The base carries an 80 kg palletizing robot on the floor. Sizes are from the column's axis and the floor.
- Column gearbox: flange 420 mm across, its underside at 160 mm height; pilot 370; sixteen M12 at 197 mm radius. Its gears reach down to 117 mm. A 10 mm pin 197 mm behind the axis clocks it, and a 6 mm gauge notch on the left marks its zero. Its grease drains on the right, 109 mm high, through an M10 x 1 taper plug.
- Cable pipe on the axis: 84 mm spigot, 124 mm flange resting at 100 mm, four M6 at 53 mm radius.
- Connector panel, 288 x 144 mm, 350 mm behind: four M6 at ±132 mm, 17 and 135 mm high. The tips of the power socket's screws need room behind it, 31 mm to the right and 1 mm to the left, 11 and 141 mm high.
- Cable bracket on a face 228 mm behind: two M6 at ±24 mm, 100 mm high.
- Earth screw, M6, on a face that looks down, 59 mm high: 205 mm behind and 100 mm to the left.
- Stop lever, 44 x 25 mm, on a 20 mm pivot 40 mm high, its rear face 238 mm in front. It leans 23° each way and needs backing 72 mm from the pivot. In a crash the turret's dog pushes it with about 100 kN, 126 mm along it from the pivot; the backing, which bears at about 65 mm, then takes 100 x 126/65 = 190 kN.
- Peaks at the floor: about 14,000 N m overturning, when the shoulder's brake stops the arm; 5,000 N m twisting, or 25,000 N m in a crash on the stop lever.
- M20 floor anchors and lifting eyes; footprint 800 x 650 mm.
- 1,500 a year.

The base needs a gearbox seat above a cable room, with a tunnel to the panel. That is a cored shape, so I cast it in iron and mill only the seats.

Eight M20 anchors stand in the corners, outside the gearbox, at 255 and 185 mm from the axis. The shoulder's brake holds 10,260 N m, 450 mm up and 320 mm in front of the axis. With about 6 kN of the arm's inertia and 3.4 kN of its weight there, the floor takes 10,260 + 6,000 x 0.45 + 3,400 x 0.32 = 14,000 N m. Across a corner the worst anchor then pulls 14,000 x 0.311/0.397 = 11 kN, which is little for an M20. A crash on the stop lever, 100 kN at 0.25 m, shears each anchor with 25,000/(8 x 0.315) = 9.9 kN, which is little too. The foot is 26 mm thick there, and four diagonal ribs tie it to the barrel.

The underside is relieved by 3 mm across the middle, so that the base stands on two milled soles. A floor about 17 mm thick separates gearbox and cables and carries the pipe.

The lever's pocket is open below, but the front sole rings its mouth and the floor closes it, so water would stay in it. A groove 10 mm wide and 3 mm deep, milled with the sole, therefore runs from the pocket to the front edge. The pocket's walls back the leaning lever just below a rounded knee 72 mm from the pivot, then fall away, which leaves the lever's free end room to bend. The pivot hole passes both walls. Four bosses, 91 mm high, take the eye bolts. The turret's stop dog passes over them at 165 mm. On bosses of 96 mm the bolts would stand 96 + 71 = 167 mm high, and the dog would strike any that were left in. Here they stand 91 + 71 = 162 mm high, 3 mm below it.

The model, in build123d:

```python
"""Base."""

import math
from functools import cache
from typing import NamedTuple
from build123d import *

X, Y, Z = Vector(1, 0, 0), Vector(0, 1, 0), Vector(0, 0, 1)


class Reducer(NamedTuple):
    """Two-stage cycloidal reducer. The output face is z = 0, the body lies below it."""
    flange: float
    pilot: float
    carrier: float
    length: float
    proud: float  # the carrier stands this far out of the case
    flange_front: float
    flange_back: float
    case_screws: tuple  # count, thread, radius
    carrier_thread: int
    carrier_screws: tuple  # radius and angle of each
    pins: int
    module: float
    sun: int
    planet: int
    planet_width: float
    input_d: float
    centre_bore: float
    face_ring: float  # bore of the O-ring between the carrier and its link
    dowel: int
    carrier_dowel: tuple  # radius and angle
    mark: float  # angle of the axis's zero notches; the case's dowel stands a quarter turn on
    input_width: float = 0  # of the two bearings of the input gear

    @property
    def crank_radius(self):
        return self.module * (self.sun + self.planet) / 2

    @property
    def ratio(self):
        return 1 + self.pins * self.planet / self.sun


class Sheet(NamedTuple):
    """Sheet bent square along y. The path is its underside in x and z; the metal lies to the left."""
    thickness: float
    path: tuple
    span: tuple
    holes: tuple = ()  # leg, distance along it, y, diameter
    windows: tuple = ()  # leg, distance along it, y, length, width
    corner: tuple = ()  # a corner cut off the first leg: along it and along y


class Housing(NamedTuple):
    """Bulkhead housing of a heavy-duty connector."""
    holes: tuple
    cutout: tuple


class Seat(NamedTuple):
    """Round milled face or bore, from its floor outward. With a lead-in it is a fit; a spigot is left standing in it."""
    at: Location
    d: float
    depth: float
    lead: float = 0
    spigot: float = 0


class Pad(NamedTuple):
    """Flat milled face."""
    at: Location
    length: float
    width: float
    depth: float = 8


class Groove(NamedTuple):
    """Circlip groove in a bore, from its lower flank."""
    at: Location
    d: float
    width: float


class Notch(NamedTuple):
    """Gauge notch in a rim. Its frame lies on the face, in the middle of the round end, with x outward."""
    at: Location
    width: float = 6
    depth: float = 6
    length: float = 12


class Drilled(NamedTuple):
    """Holes, from their mouths inward: "plain", "flat" (spot face), "tap" or "ream"."""
    places: list
    d: float
    depth: float
    kind: str = "plain"
    pitch: float = 0


def facing(way, x=0, y=0, z=0):
    """A frame at that point whose z looks along way."""
    return Plane((x, y, z), x_dir=Y if abs(way.X) > 0.5 else X, z_dir=way).location


def polar(radius, angle, z=0):
    return Rot(0, 0, angle) * Pos(radius, 0, z)


def circle_of(at, count, radius, z=0):
    return [at * polar(radius, (k + 0.5) * 360 / count, z) for k in range(count)]


def lifted(places, height):
    return [place * Pos(0, 0, height) for place in places]


def case_places(at, r, depth):
    return circle_of(at, r.case_screws[0], r.case_screws[2], -depth)


def case_dowel(at, r):
    return [at * polar(r.case_screws[2], r.mark + 90, -r.flange_back)]


SIDES = (-1, 1)
FLIP = Rot(180, 0, 0)
DRAFT = 1.5
STOCK = 4
SNUG = 0.01  # a pin's hole is reamed this much under the pin's nominal size
CORD_CHAMFER = 2.8
PITCH = {4: 0.7, 6: 1, 8: 1.25, 10: 1.5, 12: 1.75, 16: 2, 20: 2.5}
CLEAR = {4: 4.5, 6: 6.6, 8: 9, 10: 11, 12: 13.5, 16: 17.5, 20: 22}
PLUG_THREAD = 10
PLUG_PITCH = 1
PLUG_LENGTH = 8
DOWELS = {6: (16, 10), 10: (24, 14)}
PAD_CORNER = 10
J1_REDUCER = Reducer(flange=420, pilot=370, carrier=318, length=105, proud=6, flange_front=40, flange_back=75,
                     case_screws=(16, 12, 197), carrier_thread=16,
                     carrier_screws=tuple((118, angle) for angle in (-7, 7, 21, *range(63, 218, 14), 235, 305, 323)),
                     pins=60, module=2, sun=54, planet=57, planet_width=12, input_d=100, centre_bore=120, face_ring=200,
                     dowel=10, carrier_dowel=(140, 60), mark=90, input_width=14)
BASE_TOP, BASE_FLOOR, BASE_FOOT, BASE_HALF, PANEL_X = 160, 100, 26, 290, -350
J1_AT = facing(Z, z=BASE_TOP + J1_REDUCER.flange_back)
BASE_QUARTER = ((245, -95, 60), (245, 95, 60), (BASE_HALF, 150, 30), (BASE_HALF, 255, 30), (255, BASE_HALF, 30), (150, BASE_HALF, 30))
BASE_BOX = ((PANEL_X - 6, -152, 10), (-120, -152), (-120, 152), (PANEL_X - 6, 152, 10))
BASE_RIB = ((200, -11), (345, -9, 7), (345, 9, 7), (200, 11))
CLAMP_PITCH = 52
CLAMP_HOLE = 7
BASE_CLAMP_SPOT = 88
CLAMP_BRACKET = Sheet(5, ((-16, 0), (29, 0), (29, -106)), (-38, 38),
                      holes=(*((0, 16, 24 * side, CLEAR[6]) for side in SIDES),
                             *((1, BASE_CLAMP_SPOT, side * CLAMP_PITCH / 2, CLAMP_HOLE) for side in SIDES)))
PANEL_Z = 76
HEAVY_SPOTS, USER_SPOT, AIR_SPOTS, BATTERY_SPOT = ((-15, 0), (40, 0)), (91, -24), ((77, 22), (104, 22)), (-84, 0)
POWER_HOUSING, SIGNAL_HOUSING = Housing((32, 130), (35, 108)), Housing((32, 103), (35, 82))  # sizes 24 B and 16 B
HOUSINGS = tuple(zip(HEAVY_SPOTS, (POWER_HOUSING, SIGNAL_HOUSING)))
USER_THREAD, AIR_THREAD, BATTERY_HOLE = 20, 16, 13
PANEL = Sheet(4, ((-144, 0), (144, 0)), (-72, 72),
              holes=(*((0, s, y, CLEAR[6]) for s in (12, 276) for y in (-59, 59)), (0, 144 + BATTERY_SPOT[0], 0, BATTERY_HOLE),
                     (0, 144 + USER_SPOT[0], USER_SPOT[1], USER_THREAD + 0.4), *((0, 144 + x, y, AIR_THREAD + 0.4) for x, y in AIR_SPOTS)),
              windows=tuple((0, 144 + x, y, *housing.cutout) for (x, y), housing in HOUSINGS))
PANEL_AT = facing(-X, PANEL_X, 0, PANEL_Z)
CLAMP_BRACKET_AT = facing(-X, -228, 0, 100) * Rot(0, 0, 90)
EARTH_AT = facing(-Z, -205, 100, 59)
LEVER_WIDTH = 44
LEVER_THICKNESS = 25
LEVER_SWING = 23
LEVER_KNEE, KNEE_RADIUS, KNEE_RELIEF, LEVER_PLAY = 72, 16, 68, 1.5  # past the knee the pocket falls away to that angle from upright
LEVER_AT, LEVER_BLOCK, LEVER_BLOCK_TOP = facing(X, 238, 0, 40), ((180, -92), (284, -92, 12), (284, 92, 12), (180, 92)), 108
PIVOT_D = 20
PIVOT_LENGTH = 60
PIVOT_THREAD = 16
PIVOT_AT = LEVER_AT * Pos(0, 0, -13)


def sheet_holes(at, sheet, height=0):
    """Frames of a sheet's screw holes, on the face that it lies on."""
    return [at * Pos(sheet.path[leg][0] + s, y, height) for leg, s, y, d in sheet.holes if d == CLEAR[6]]


def corners_of(at, length, width):
    return [at * Pos(x * length / 2, y * width / 2) for x in (-1, 1) for y in (-1, 1)]


ANCHORS = [Rot(0, 0, 90 * k) * Pos(x, y, BASE_FOOT) for k in range(4) for x, y in ((255, 185), (185, 255))]  # M20
PIPE_SCREWS = circle_of(Pos(0, 0, BASE_FLOOR), 4, 53)
BASE_EYES = circle_of(Location(), 4, 285, 91)  # the turret's stop dog passes over the eye bolts
BASE_DRAINS = [(facing(-Y, 0, -218, BASE_FLOOR + 9), 36)]


def tapped(places, thread, depth):
    return Drilled(places, thread, depth, "tap")


def drain_holes(drains):
    return [cut for at, way in drains for cut in (Drilled(lifted([at], 3), PLUG_THREAD - PLUG_PITCH, way + 3),
                                                  Drilled(lifted([at], 3), PLUG_THREAD, PLUG_LENGTH + 5, "tap", PLUG_PITCH))]


def eye_holes(places, thread):
    return [Drilled(lifted(places, 5), 2 * thread + 5.5, 5, "flat"), tapped(places, thread, 1.5 * thread + 3)]


def dowel_seats(places, d):
    """Holes that dowels are pressed into."""
    return Drilled(places, d - SNUG, DOWELS[d][1], "ream")


def zero_notch(at, r, radius, z=None):
    """At an axis's zero, one 6 mm gauge plate enters a notch in the housing and one in the link, whose face lies at z.
    That finds the motor's turn; its encoder gives the angle within the turn."""
    return Notch(at * polar(radius, r.mark, -r.flange_back) if z is None else at * polar(radius, r.mark, z) * FLIP)


def case_seat(at, r, face, depth):
    """The face, pilot bore and dowel hole that take a reducer's case."""
    seat = at * Pos(0, 0, -r.flange_back)
    return [Seat(seat, face, 2.5 * STOCK), Seat(seat * Pos(0, 0, -depth), r.pilot, depth, CORD_CHAMFER),
            dowel_seats(case_dowel(at, r), r.dowel)]


def bracket_seat(places):
    return [*(Seat(place, 28, 8) for place in places), tapped(places, 6, 12)]


SOCKET_RELIEFS = Drilled(corners_of(PANEL_AT * Pos(*HEAVY_SPOTS[0]), *POWER_HOUSING.holes), 6, 3)
BASE_HOLES = [Drilled(ANCHORS, CLEAR[20], BASE_FOOT + 1), tapped(sheet_holes(PANEL_AT, PANEL), 6, 12), *drain_holes(BASE_DRAINS),
              Drilled(lifted([PIVOT_AT], PIVOT_LENGTH), PIVOT_D, PIVOT_LENGTH), tapped([PIVOT_AT], PIVOT_THREAD, 36),
              tapped(sheet_holes(CLAMP_BRACKET_AT, CLAMP_BRACKET), 6, 13), SOCKET_RELIEFS]
# The notch in the front sole drains the stop lever's pocket to the front edge
BASE_SOLES = [Pad(facing(-Z, 185), 230, 620, STOCK + 1), Pad(facing(-Z, -220), 300, 620, STOCK + 1),
              Notch(facing(-Z, 260), 10, 3, 30)]
PANEL_FACE = Pad(PANEL_AT, 330, 176)
BASE_CUTS = [
    *bracket_seat([EARTH_AT]), Pad(facing(-Z, CLAMP_BRACKET_AT.position.X - 15, 0, 122), 30, 104, 44), zero_notch(J1_AT, J1_REDUCER, 214),
    *case_seat(J1_AT, J1_REDUCER, 460, BASE_TOP - BASE_FLOOR), Seat(Pos(0, 0, BASE_FLOOR - 18), 84, 18, CORD_CHAMFER),
    tapped(case_places(J1_AT, J1_REDUCER, J1_REDUCER.flange_back), 12, 24), tapped(PIPE_SCREWS, 6, 10), *eye_holes(BASE_EYES, 20),
]


def outline(corners):
    """A closed sketch through corners, each with its radius if it has one."""
    turning = sum(a[0] * b[1] - b[0] * a[1] for a, b in zip(corners, (*corners[1:], corners[0])))
    with BuildSketch() as sketch:
        Polygon(*(corner[:2] for corner in corners[::1 if turning > 0 else -1]), align=None)
        for u, v, *radius in corners:
            if radius:
                fillet(sketch.vertices().sort_by_distance((u, v, 0))[0], radius[0])
    return sketch.sketch


def oblong_corners(length, width, radius, x=0, y=0):
    return [(x + u * length / 2, y + v * width / 2, radius) for u, v in ((-1, -1), (1, -1), (1, 1), (-1, 1))]


def oblong(*sizes, **place):
    return outline(oblong_corners(*sizes, **place))


def slot(length, width, rotation=0):
    with BuildSketch() as sketch:
        SlotOverall(length, width, rotation=rotation)
    return sketch.sketch


def spun(*corners):
    """A solid of revolution about z through corners given by radius and height."""
    profile = Plane.XZ * outline(corners)
    with BuildPart() as part:
        revolve(profile, Axis.Z)
    return part.part


def ring(inner, outer, low, high):
    return spun((inner / 2, low), (outer / 2, low), (outer / 2, high), (inner / 2, high))


def boss(d, height, stock=3):
    """A drafted boss under a face at z = 0, with stock on top."""
    return spun((0, -height), (d / 2 + 0.05 * (height + stock), -height), (d / 2, stock, 2), (0, stock))


def prism(sketch, low, high, taper=0, edge=0):
    """The sketch drawn from low to high, with draft and a rounded far edge."""
    section = Pos(0, 0, low) * sketch
    with BuildPart() as part:
        extrude(section, high - low, taper=taper)
        if edge:
            fillet(part.faces().sort_by(Axis.Z)[-1 if high > low else 0].edges(), edge)
    return part.part


def cutters(cut):
    """The metal that a seat, a pad or a set of holes takes away."""
    if isinstance(cut, Pad):
        return [cut.at * prism(oblong(cut.length, cut.width, PAD_CORNER), 0, cut.depth)]
    if isinstance(cut, Groove):
        return [cut.at * ring(0, cut.d, 0, cut.width)]
    if isinstance(cut, Notch):
        return [cut.at * Pos(cut.length / 2, 0) * prism(slot(cut.length + cut.width, cut.width), -cut.depth, 0)]
    r, depth = cut.d / 2, cut.depth
    if isinstance(cut, Seat):
        s, lead = cut.spigot / 2, cut.lead
        if not lead:
            return [cut.at * ring(cut.spigot, cut.d, 0, depth)]
        mouth = ((r, depth), (s - lead, depth), (s, depth - lead)) if s else ((r, depth - lead), (r + lead, depth), (0, depth))
        return [cut.at * spun((s, 0), (r, 0), *mouth)]
    pitch = cut.pitch or PITCH.get(cut.d, 0)
    core, further = {"tap": (r - pitch / 2, 2.5 * pitch), "ream": (round(cut.d) / 2 - 0.1, 1)}.get(cut.kind, (r, 0))
    floor = [(core, -depth), (core, -depth - further)] if further else []
    hole = spun((0, 0), (r, 0), (r, -depth), *floor, (0, -depth - further - (0 if cut.kind == "flat" else 0.6 * core)))
    return [place * hole for place in cut.places]


def machine(cuts):
    if metal := [cutter for cut in cuts for cutter in cutters(cut)]:
        add(metal, mode=Mode.SUBTRACT)


def lever_pocket():
    """The stop lever leans on one knee or the other. The pocket is open below, and drains through a groove in the sole."""
    top, sole = LEVER_BLOCK_TOP - LEVER_AT.position.Z, -STOCK - LEVER_AT.position.Z
    land, knee = (Vector(LEVER_WIDTH / 2, along).rotate(Axis.Z, -LEVER_SWING) for along in (LEVER_KNEE - 20, LEVER_KNEE))
    mouth, heel = knee.X + (top - knee.Y) * math.tan(math.radians(KNEE_RELIEF)), LEVER_WIDTH / 2 + 5
    half = [(heel, sole), (heel, -5, 20), (land.X, land.Y), (knee.X, knee.Y, KNEE_RADIUS), (mouth, top)]
    return prism(outline([*half, *((-u, *rest) for u, *rest in half[::-1])]), -LEVER_PLAY, LEVER_THICKNESS + LEVER_PLAY)


@cache
def base_outside():
    foot = [(*tuple(Vector(x, y).rotate(Axis.Z, 90 * k))[:2], radius) for k in range(4) for x, y, radius in BASE_QUARTER]
    with BuildPart() as part:
        add(prism(outline(foot), -STOCK, BASE_FOOT, 2 * DRAFT, 5))
        add(spun((0, 0), (240, 0), (239, BASE_FOOT + 2), (223, 44, 24), (216, BASE_TOP + STOCK), (0, BASE_TOP + STOCK)))
        add(prism(outline(BASE_BOX), -STOCK, 152, DRAFT, 5))
        add(prism(outline(LEVER_BLOCK), -STOCK, LEVER_BLOCK_TOP, DRAFT, 5))
        add([at * boss(42, 76) for at in BASE_EYES])
        for k in range(4):
            add(Rot(0, 0, 45 + 90 * k) * (prism(outline(BASE_RIB), 10, 150, DRAFT) & spun((0, 0), (350, 0), (350, 20), (205, 140),
                                                                                          (0, 140))))
    return part.part


@cache
def base_cores():
    """The reducer's pocket, the cable room under it with its tunnel to the panel, and the stop lever's pocket"""
    with BuildPart() as room:
        add(spun((0, -40), (194, -40), (197, -STOCK), (192, BASE_FLOOR - 17, 14), (0, BASE_FLOOR - 17)))
        add(prism(oblong(214, 262, 8, x=-227), -40, BASE_FLOOR - 19, DRAFT, 5))
        add(prism(oblong(160, 580, 8), -30, 3, DRAFT, 2))
        add(prism(oblong(110, 70, 8, x=220), -STOCK, -40, 2 * DRAFT))
        add(LEVER_AT * lever_pocket())
        add(prism(oblong(36, 156, 3, x=LEVER_AT.position.X + LEVER_THICKNESS / 2), LEVER_BLOCK_TOP, LEVER_BLOCK_TOP + 20, 2 * DRAFT))
        add(prism(oblong(190, 240, 8, x=-325), 19, 133, DRAFT, 5))
        add(prism(oblong(64, 250, 8, x=PANEL_X - 39), -STOCK, 133, DRAFT))
        add(EARTH_AT * boss(20, 34), mode=Mode.SUBTRACT)
        add(ring(0, 74, 70, BASE_FLOOR + 10))
        add(spun((0, BASE_FLOOR + STOCK), (179, BASE_FLOOR + STOCK, 5), (182, BASE_TOP + STOCK), (178, BASE_TOP + 30), (0, BASE_TOP + 30)))
    return [room.part]


with BuildPart() as part:
    add(base_outside())
    add(base_cores(), mode=Mode.SUBTRACT)
    for cuts in (BASE_SOLES, BASE_CUTS, [PANEL_FACE], BASE_HOLES):
        machine(cuts)

result = part.part
```
